- Needed: 30,000 a year, for the left foot of a desktop 3D printer's lifting axis. It hangs a motor on the frame and locates the lower end of a guide rod.
- Datum: middle of the motor's mounting face; x right, y to the rear, z up.
- Motor: NEMA 17, 42.3 square, below the face with its screw shaft upward. Pilot 22 × 2; four M3 threads on a 31 square.
- Guide rod: 8 mm, upright at x = -17, y = 0, its end level with the motor's face.
- Frame: upright aluminium plate, 6 thick, front face at y = 29. M3 threads at (x, z) = (-10, -7), (10, -7) and (0, -27).
- Worst load: 95 N along the shaft, up or down, when the beam jams.
- The motor runs warm.

The jam load stands 29 in front of the frame, so it tips the bracket with 95 × 29 = 2,755 N mm. If the beam pushes the motor upward, the bracket pivots on its top edge. The low third screw then has the longest lever and takes about 67 N, easy for M3 in aluminium.

A 5 mm plate lies on the motor and a 7.5 mm flange on the frame, with a gusset at each side. Without the gussets' help the plate sees 95 × 21.5 / 219 = 9 MPa where it meets the flange, acceptable for printed ABS loaded along its layers. That is why it prints on its top face.

The motor passes 0.35 from the flange, so the frame screws' heads are sunk 3.5 and grip 4. The rod presses into a 7.95 hole through the plate and stops on the motor's face, so no separate floor is needed.

The model, in CadQuery:

```python
"""Z foot left. From the middle of the motor's face."""

import cadquery as cq

M3_CLEAR = 3.4
M3_SINK = 6
LEAD_IN = 0.5
ROD_SEAT = 7.95
MOTOR_S = 42.3
MOTOR_P = 31
PILOT_CLEAR = 22.4
MOTOR_HOLES = [(x * MOTOR_P / 2, y * MOTOR_P / 2) for x in (-1, 1) for y in (-1, 1)]
Z_ROD_Y = -29
SCREW_IN = 17
Z_PLATE_T = 5
Z_FOOT_SCREWS = [(-10, -7), (10, -7), (0, -27)]  # from the motor's face
Z_GRIP = 4


def front(y):
    """A workplane with x to the right and z up, which extrudes toward the front."""
    return cq.Workplane("XZ", origin=(0, y, 0))


def side(x):
    """A workplane with y to the right and z up, which extrudes toward +x."""
    return cq.Workplane("YZ", origin=(x, 0, 0))


back, outer, inner, room = -Z_ROD_Y, -25, 27.5, MOTOR_S / 2 + 0.35

foot = (
    cq.Workplane("XY", origin=(outer, -21, 0))
    .box(inner - outer, back + 21, Z_PLATE_T, centered=False)
    .edges("|Z")
    .edges("<Y")
    .chamfer(4)
    .faces(">Z")
    .workplane(origin=(0, 0, 0))
    .hole(PILOT_CLEAR)  # NEMA 17 pilot
    .pushPoints(MOTOR_HOLES)
    .hole(M3_CLEAR)
    .pushPoints([(-SCREW_IN, 0)])
    .cskHole(ROD_SEAT, ROD_SEAT + 2 * LEAD_IN, 90, depth=Z_PLATE_T)
)

wall = (
    front(back)
    .polyline([(outer, 0), (outer, -15), (-7, -33), (7, -33), (inner, -15), (inner, 0)])
    .close()
    .extrude(back - room)
)
foot = foot.union(wall)

for x in (outer, inner - 3.5):  # gussets
    gusset = side(x).polyline([(room, 0), (room - 18, 0), (room, -15)]).close().extrude(3.5)
    foot = foot.union(gusset)

foot = (
    foot.copyWorkplane(front(room))
    .pushPoints(Z_FOOT_SCREWS)
    .cboreHole(M3_CLEAR, M3_SINK, back - room - Z_GRIP, depth=back - room)
)

result = foot
```
